Plastic elbows lead the cable hoses into the welded steel arm of a ceiling-mounted X-ray stand. Each needs a firm seat that stands up from the arm's plate.

Requirements, measured from the axis of the elbow's neck:
- The arm's steel plate lies 50 mm away, parallel to the axis. At one of the two places it curves back by 4.4 mm toward one edge of the seat.
- The neck is threaded M63 × 1.5. Above it a collar 72 mm across sits on the seat, with a radius of 1.5 mm in the corner beneath.
- A brass nut, 70 mm across flats and 8 mm high, clamps from the other side.
- The elbow carries up to 4.4 m of filled hose at 2.5 kg/m, about 110 N, at 67 mm from the seat's face.
- The seat is painted together with the arm.
- Two per stand, 600 a year.

The arm is welded steel, so the seat is a tab of S355, laser-cut from the arm's own 10 mm plate and welded on by its straight foot. Where the arm curves back, the weld has to bridge the gap.

The nut settles the outline. Across its corners it measures 81 mm, so the tab is 84 mm wide and reaches 42 mm beyond the axis, with 30 mm radii on the free corners. The load hardly counts: 110 N at 72 mm from the tab's middle plane would bend the foot, 84 × 10 mm, to about 6 MPa under the beam, and twists it to about 3 MPa on the leg.

The bore is 63.5 mm, half a millimetre over the thread. Its mouth has a 1.5 mm chamfer to make room for the radius under the collar, which reaches 1.5 mm out from the neck. With a 1 mm chamfer, the play beside a centred neck would bring the room to only 1.25 mm. The collar would then ride on the chamfer's edge, 0.02 mm off the face, and more when the neck lies to one side. At 1.5 mm it sits flat even when the neck touches the bore, and the nut still has a ring of steel at least 1.5 mm wide to bear on. Both mouths are chamfered, so the welder can't fit the tab the wrong way round.

The part in CadQuery (millimetres):

```python
"""Elbow lug."""

import cadquery as cq

ARM_PLATE = 10
ELBOW_NECK = 63
ELBOW_COLLAR = 72
ELBOW_FOOT = 50
ELBOW_BORE = ELBOW_NECK + 0.5
ELBOW_LEAD_IN = 1.5  # as wide as the radius under the collar, which it clears even when the neck touches the bore


def elbow_lug():
    half = ELBOW_COLLAR / 2 + 6
    return (
        cq.Workplane("XY", origin=(-half, 0, -ARM_PLATE))
        .box(ELBOW_FOOT + half, 2 * half, ARM_PLATE, centered=(False, True, False))
        .edges("|Z and <X")
        .fillet(30)
        .faces(">Z")
        .workplane(origin=(0, 0, 0))
        .hole(ELBOW_BORE)
    )


result = elbow_lug().edges(cq.selectors.RadiusNthSelector(-1)).chamfer(ELBOW_LEAD_IN)
```
